This link joins the roll joint of a 50 kg handling robot to its wrist, and houses two concentric drive shafts, whose bevel gears run in grease in the wrist, shut off from the tube by sealed bearings; 1,500 are needed a year. Measured back from the wrist centre along its axis, it meets a flat face with a 100 mm pilot bore and eight M10 threads on a 132 mm circle at 615 mm, and holds ball bearings of 47 mm outside diameter at 56 to 80 mm and 566 to 578 mm, with a 67 mm bevel gear in front of them. Across the wrist centre runs the bend axis, with a reducer (135 mm pilot, twelve M5 screws on a 158 mm circle) against a face 51 mm to one side and a 40 mm bearing sleeve that enters through a face 46 mm to the other; the tilting part swings past at 65 mm radius, or 93 mm beside the reducer, and the root sees up to 2,100 N·m of bending. On top, a clip for the gripper's hose and cable takes one M6 screw 217 mm behind the wrist centre, on a seat 63 mm above the axis; a like seat at 430 mm is spare.

Tube and wrist housing are one A356 casting, so no joint lies between the shaft bearings and the bend axis. The hollow between the rear bearing's web and the wrist is up to 82 mm wide, wider than the openings at either end, so it needs a sand core. The casting is hardened to T6, then turned and bored from both ends and milled.

The tube tapers from about 100 to 92 mm outside with walls of 8 to 9 mm. If the whole 2,100 N·m reached the slim end, the stress would be 51 MPa.

The root screws go in from the wrist side, so eight flutes 26 mm wide give their heads and the key a way in. The front bearings enter through a 48 mm window in the wrist's nose, and their seat is 0.02 mm tight. The rear seat is 0.02 mm loose, so that ring can slide as the aluminium warms.

The model, in build123d:

```python
"""Forearm. x runs forward along its axis, with the wrist centre at x = 1025; HEAD_CUTS are laid out from that centre.

The bend axis runs along y, with its reducer on the -y side.
"""

import math
from collections import namedtuple
from build123d import *

Bolts = namedtuple("Bolts", "m length grip spots washer", defaults=(0,))  # grip: what the screws clamp, without their captive washer
Seat = namedtuple("Seat", "name plane d height cored inner lead", defaults=(0, 0, 0))  # a round floor; with a lead-in, an H7 bore
Pad = namedtuple("Pad", "name plane w h height corner", defaults=(11,))  # an oblong floor
Boss = namedtuple("Boss", "name plane size corner height margin")  # a square or round spigot, cleared so far all round
Spotface = namedtuple("Spotface", "name plane spots d height")  # floors for screw heads
Holes = namedtuple("Holes", "name plane spots d depth through pitch reamed", defaults=(True, 0, False))
Spigot = namedtuple("Spigot", "way x d length cast")  # a turned face with its pilot, on an end of that cast diameter
Bore = namedtuple("Bore", "corners recesses", defaults=((),))  # turned into the end of a casting: (diameter, x) from the mouth inward
Key = namedtuple("Key", "shaft w h sunk length")  # DIN 6885 A
Bearing = namedtuple("Bearing", "bore outside width")
Mitre = namedtuple("Mitre", "module teeth face front back hub recess key")  # front, back: from the apex
Reducer = namedtuple("Reducer", "carrier body flange flange_from flange_to pilot length mouth case_bolts carrier_bolts races", defaults=((12,),))
PITCH = {3: 0.5, 4: 0.7, 5: 0.8, 6: 1, 8: 1.25, 10: 1.5, 12: 1.75, 16: 2, 20: 2.5}
CLEARANCE = {3: 3.4, 4: 4.5, 5: 5.5, 6: 6.6, 8: 9, 10: 11, 12: 13.5, 16: 17.5, 20: 22}
WASHER = 1.6
PLUG_SEAT = 18
CENTRE = ((0, 0),)


def face_x(x, way=1, y=0, z=0):
    return Plane((x, y, z), x_dir=(0, 1, 0), z_dir=(way, 0, 0))


def face_y(y, way=1, x=0, z=0):
    return Plane((x, y, z), x_dir=(1, 0, 0), z_dir=(0, way, 0))


def face_z(z, way=1, x=0, y=0):
    return Plane((x, y, z), x_dir=(1, 0, 0), z_dir=(0, 0, way))


def spun(plane, angle):
    return Plane(plane.location * Rot(0, 0, angle))


def round_x(x, r, angle):
    """The plane that touches a cylinder about x; the angle runs from y to z."""
    return Plane((x, *polar(r, angle)), x_dir=(1, 0, 0), z_dir=(0, *polar(1, angle)))


def polar(r, angle):
    return r * math.cos(math.radians(angle)), r * math.sin(math.radians(angle))


def on_circle(d, angles):
    return tuple(polar(d / 2, a) for a in angles)


def circle_of(count, d, start=0):
    return on_circle(d, [start + k * 360 / count for k in range(count)])


def corners(u, v):
    return (u, v), (-u, v), (-u, -v), (u, -v)


def oblong(u0, u1, v0, v1, r=0):
    return (u0, v0, r), (u1, v0, r), (u1, v1, r), (u0, v1, r)


def engaged(bolts):
    return bolts.length - bolts.grip - bolts.washer


def cleared(name, plane, bolts):
    return Holes(name, plane, bolts.spots, CLEARANCE[bolts.m], bolts.grip)


def tapped(name, plane, bolts, through=0):
    depth = through or math.ceil(engaged(bolts) + 2 * PITCH[bolts.m])
    return Holes(name, plane, bolts.spots, bolts.m, depth, bool(through), PITCH[bolts.m])


def grease_port(plane, spots, depth):
    return Holes("grease port", plane, spots, 10, depth, True, 1)  # M10 x 1


def zero_slot(face, angle, inner, outer, depth=5):
    """A key slot in a rim. With the axis at zero, a gauge key enters this slot and its mate across the joint"""
    floor = Plane(spun(face, angle).location * Pos((inner + outer) / 2, 0, -depth))
    return Pad("zero slot", floor, outer - inner, 6, depth, 2.5)


FOREARM_LENGTH = 1025
STOCK = 3
PILOT_PLAY = 0.06
FLOATING = 0.02
N7 = 0.02
REAMING, LEAD_IN = 0.2, 0.8
KEY_25 = Key(25, 8, 5, 3.1, 16)
BEARINGS = {"6001": Bearing(12, 28, 8), "6005": Bearing(25, 47, 12), "6805": Bearing(25, 37, 7),
            "6808": Bearing(40, 52, 7), "6011": Bearing(55, 90, 18), "6804": Bearing(20, 32, 7), "6901": Bearing(12, 24, 6)}
SHIM = 0.5
BORE_CIRCLIP, BORE_GROOVE = Bearing(41, 49.5, 1.75), 1.85  # JV 47, with its lugs turned outward, in the groove of DIN 472
BEND_REDUCER = Reducer(112, 140, 170, 27, 47, 135, 51, 32, Bolts(5, 30, 20, circle_of(12, 158, 15)), Bolts(8, 25, 9, circle_of(8, 88), WASHER))
BEND_MITRE = Mitre(2, 32, 10, 34, 55.5, 37, 38, KEY_25)
CLIP_BOLT = Bolts(6, 12, 3, CENTRE)
FOREARM_X = 410
SHAFT_BEARING = BEARINGS["6005"]
FOREARM_BOLTS = Bolts(10, 40, 15, circle_of(8, 132), WASHER)
FOREARM_SKIN = ((79, 428, 12), (50, 540, 200), (49, 760, 500), (46, 900, 100), (44, FOREARM_LENGTH - 20))  # radius, x, blend
FOREARM_BORE = ((41, 438, 6), (18, 443), (18, 464), (41, 482, 10), (41, 760), (38, 895, 10), (18, 928))  # a web carries the shafts' rear bearing
WEB_BORE = Bore([(SHAFT_BEARING.outside + FLOATING + 6, 440), (SHAFT_BEARING.outside + FLOATING, 444), (SHAFT_BEARING.outside + FLOATING, 470)])
FOREARM_SPIGOT = Spigot(-1, FOREARM_X, 100 - PILOT_PLAY, 6, 162)
FOREARM_BOSSES, BOSS_TOP = (595, 808), 63
FLUTE_FLOOR, FLUTE_WIDTH, FLUTE_LENGTH = 56, 26, 120
FOREARM_CUTS = [
    cleared("root screws", face_x(FOREARM_X, -1), FOREARM_BOLTS),
    *[Pad("flute", round_x(FOREARM_X + FOREARM_BOLTS.grip + FLUTE_LENGTH / 2, FLUTE_FLOOR, a), FLUTE_LENGTH, FLUTE_WIDTH, 24, 4.5) for a in range(0, 360, 45)],
    *[Seat("boss face", face_z(BOSS_TOP, 1, x), 40, STOCK + 1) for x in FOREARM_BOSSES],
    tapped("boss threads", face_z(BOSS_TOP), CLIP_BOLT._replace(spots=[(x, 0) for x in FOREARM_BOSSES])),
]
HEAD_R, HEAD_NEAR, HEAD_FAR, HEAD_FLANGE_R, HEAD_FLANGE_Y, HEAD_ROOM = 62, 46, -51, 86, -35, 74
HEAD_FRONT, HEAD_WINDOW, HEAD_BACK = 46, 48, -41  # the shaft's bearings go in through the window
FRONT_BOLTS = Bolts(4, 8, 2, corners(28, 19))
CARTRIDGE_D, HEAD_PORT = 40, face_z(HEAD_R - 4)
HEAD_CUTS = [
    Seat("reducer face", face_y(HEAD_FAR, -1), 2 * HEAD_FLANGE_R + 6, 6, 70, 70),
    zero_slot(face_y(HEAD_FAR, -1), 270, 80, 90),
    Seat("reducer pilot", face_y(HEAD_FAR + 5, -1), BEND_REDUCER.pilot, 5, 70, 70, 0.5),
    tapped("reducer screws", face_y(HEAD_FAR, -1), BEND_REDUCER.case_bolts)._replace(depth=17),
    Seat("near face", face_y(HEAD_NEAR), 2 * HEAD_R + 6, 6),
    Seat("cartridge bore", face_y(30), CARTRIDGE_D, 16, 30, 30, 0.5),
    Pad("front face", face_x(HEAD_FRONT, 1, 16), 100, 110, 22),
    tapped("cover screws", face_x(HEAD_FRONT), FRONT_BOLTS),
    Spotface("plug seat", HEAD_PORT, CENTRE, PLUG_SEAT, 5),
    grease_port(HEAD_PORT, CENTRE, 23),
]
HEAD_BEARINGS = BEND_MITRE.back + SHIM, BEND_MITRE.back + SHIM + 2 * SHAFT_BEARING.width  # from and to, behind the wrist centre
HEAD_BORE = Bore([(d, FOREARM_LENGTH + x) for d, x in ((HEAD_WINDOW, HEAD_FLANGE_R), (HEAD_WINDOW, HEAD_BACK - 8), (SHAFT_BEARING.outside - N7, HEAD_BACK - 10),
                                                       (SHAFT_BEARING.outside - N7, -HEAD_BEARINGS[1]), (42, -HEAD_BEARINGS[1]), (42, -104))],
                 [(BORE_CIRCLIP.outside, FOREARM_LENGTH - HEAD_BEARINGS[0], BORE_GROOVE)])


def outline(points):
    """The face within corners (u, v) or (u, v, radius)."""
    spots, runs = [Vector(p[0], p[1]) for p in points], []
    for k, (p, here) in enumerate(zip(points, spots)):
        if len(p) < 3 or not p[2]:
            runs.append([here])
            continue
        back, on = (spots[k - 1] - here).normalized(), (spots[(k + 1) % len(spots)] - here).normalized()
        half = math.acos(back.dot(on)) / 2
        leg = p[2] / math.tan(half)
        runs.append([here + back * leg, here + (back + on).normalized() * (p[2] / math.sin(half) - p[2]), here + on * leg])
    edges = []
    for run, after in zip(runs, runs[1:] + runs[:1]):
        if len(run) == 3:
            edges.append(Edge.make_three_point_arc(*run))
        edges.append(Edge.make_line(run[-1], after[0]))
    face = Face(Wire(edges))
    return face if face.normal_at().Z > 0 else outline(points[::-1])


def raised(points, plane, height, draft=0, mode=Mode.ADD):
    extrude(plane * outline(points), amount=height, taper=draft, mode=mode)


def revolved(points, plane=Plane.XY, mode=Mode.ADD):
    """Corners (radius, height) turned about the plane's normal."""
    revolve(plane * (Plane.XZ * outline(points)), Axis(plane.origin, plane.z_dir), mode=mode)


def drilled_depth(holes):
    return holes.depth + (0 if holes.through else math.ceil(2 * holes.pitch) + 2 * holes.reamed)


def cutters(cut):
    """What one machined feature takes away."""
    if isinstance(cut, Pad):
        return [cut.plane * Solid.extrude(outline(oblong(-cut.w / 2, cut.w / 2, -cut.h / 2, cut.h / 2, cut.corner)), (0, 0, cut.height))]
    if isinstance(cut, Boss):
        island = Face(Wire.make_circle(cut.corner)) if cut.size == 2 * cut.corner else outline(centred(cut.size, cut.size, cut.corner))
        spigot, around = (Solid.extrude(face, (0, 0, cut.height)) for face in (island, outline(centred(*[cut.size + 2 * cut.margin] * 2))))
        return [cut.plane * (around - spigot.chamfer(LEAD_IN, None, spigot.edges().group_by(Axis.Z)[-1]))]
    r = cut.d / 2
    if isinstance(cut, Holes):
        side = [(r, -cut.depth), (r, 0)]
        if drilled_depth(cut) > cut.depth:
            drill = r - (cut.pitch + REAMING * cut.reamed) / 2
            side = [(drill, -drilled_depth(cut)), (drill, -cut.depth), *side]
    elif isinstance(cut, Seat) and cut.lead:
        side = [(r, 0), (r, cut.height - cut.lead), (r + cut.lead, cut.height)]
    else:
        side = [(r, 0), (r, cut.height)]
    tool = Solid.revolve(Plane.XZ * outline([(0, side[0][1]), *side, (0, side[-1][1])]), 360, Axis.Z)
    return [cut.plane.location * Pos(u, v) * tool for u, v in getattr(cut, "spots", CENTRE)]


def machined(cuts):
    for cut in cuts:
        add(cutters(cut), mode=Mode.SUBTRACT)


def blend(part, radius):
    """Rounds the inside corners that a casting has so far."""
    body, sides, sharp = part.solid(), {}, []
    for face in body.faces():
        for edge in face.edges():
            sides.setdefault(edge, []).append(face)
    for edge, faces in sides.items():
        if len(faces) == 2:
            a, b = (face.normal_at(edge @ 0.5) for face in faces)
            if a.dot(b) < 0.97 and body.is_inside(edge @ 0.5 + (a - b).normalized() * 0.2):
                sharp.append(edge)
    fillet(sharp, radius)


def centred(length, width, r=0):
    return oblong(-length / 2, length / 2, -width / 2, width / 2, r)


def wedge(under, top, half):
    """A slab's outline across the parting, thinning toward both sides for draft."""
    fall = half * math.tan(math.radians(1.1))
    return (-half, under + fall), (0, under), (half, under + fall), (half, top - fall), (0, top), (-half, top - fall)


def spigot_cutter(end):
    """What the lathe takes off the end of a casting, down to a face with a chamfered pilot on it."""
    r, top, rim = end.d / 2, end.length, end.cast / 2 + 4
    section = outline([(0, top), (r - 1, top), (r, top - 1), (r, 0), (rim, 0), (rim, top + 10), (0, top + 10)])
    return face_x(end.x, end.way) * Solid.revolve(Plane.XZ * section, 360, Axis.Z)


def bore_cutters(bore):
    (_, mouth), (_, floor) = bore.corners[0], bore.corners[-1]
    sections = [[(0, mouth), *[(d / 2, x) for d, x in bore.corners], (0, floor)], *[oblong(0, d / 2, x, x + width) for d, x, width in bore.recesses]]
    return [face_x(0) * Solid.revolve(Plane.XZ * outline(section), 360, Axis.Z) for section in sections]


def at_wrist(cuts):
    return [cut._replace(plane=Plane(Pos(FOREARM_LENGTH, 0) * cut.plane.location)) for cut in cuts]


def forearm_casting():
    pilot, length = FOREARM_SPIGOT.d / 2, FOREARM_SPIGOT.length
    with BuildPart() as tube:
        revolved([(0, FOREARM_X - length - 6), (pilot + STOCK, FOREARM_X - length - 2), (pilot + 8, FOREARM_X - 4), (FOREARM_SKIN[0][0], FOREARM_X - 2),
                  *FOREARM_SKIN, (0, FOREARM_SKIN[-1][1])], face_x(0))
        for x in FOREARM_BOSSES:
            revolved([(0, 30), (19, 30), (16, BOSS_TOP + STOCK), (0, BOSS_TOP + STOCK)], face_z(0, 1, x))
        blend(tube, 6)
    with BuildPart() as part:
        revolved([(0, HEAD_FAR - 6), (HEAD_FLANGE_R, HEAD_FAR - 6), (HEAD_FLANGE_R, HEAD_FLANGE_Y - 3, 3), (HEAD_R, HEAD_FLANGE_Y, 6),
                  (HEAD_R, HEAD_NEAR + 4, 12), (0, HEAD_NEAR + 4)], face_y(0, 1, FOREARM_LENGTH))
        raised([(y, z) for z, y in wedge(HEAD_FAR - 4, HEAD_NEAR + 3.5, 90)], face_x(FOREARM_LENGTH - 90), 180, mode=Mode.INTERSECT)
        add(tube.part)
        blend(part, 4)
    return part.part


def forearm_cores():
    """The tube's bore and the room for the mitre gears, with prints at the root and on both sides of the wrist"""
    back, front = FOREARM_LENGTH + HEAD_BACK, FOREARM_LENGTH - 8
    with BuildPart() as core:
        revolved([(0, -92), (HEAD_ROOM / 2, -90), (HEAD_ROOM / 2, 36, 3), (16, 36), (16, 78), (0, 80)], face_y(0, 1, FOREARM_LENGTH))
        revolved([(0, FOREARM_X - 92), (FOREARM_BORE[0][0], FOREARM_X - 90), *FOREARM_BORE, (FOREARM_BORE[-1][0], back), (35.5, back, 2), (35.5, front), (0, front)], face_x(0))
    return [core.part]


def forearm_turning():
    return [spigot_cutter(FOREARM_SPIGOT), *bore_cutters(WEB_BORE), *bore_cutters(HEAD_BORE)]


casting = forearm_casting()
cores = [*forearm_cores(), *forearm_turning()]
cuts = FOREARM_CUTS + at_wrist(HEAD_CUTS)

with BuildPart() as part:
    add(casting)
    for core in cores:
        add(core, mode=Mode.SUBTRACT)
    machined(cuts)

result = part.part
```
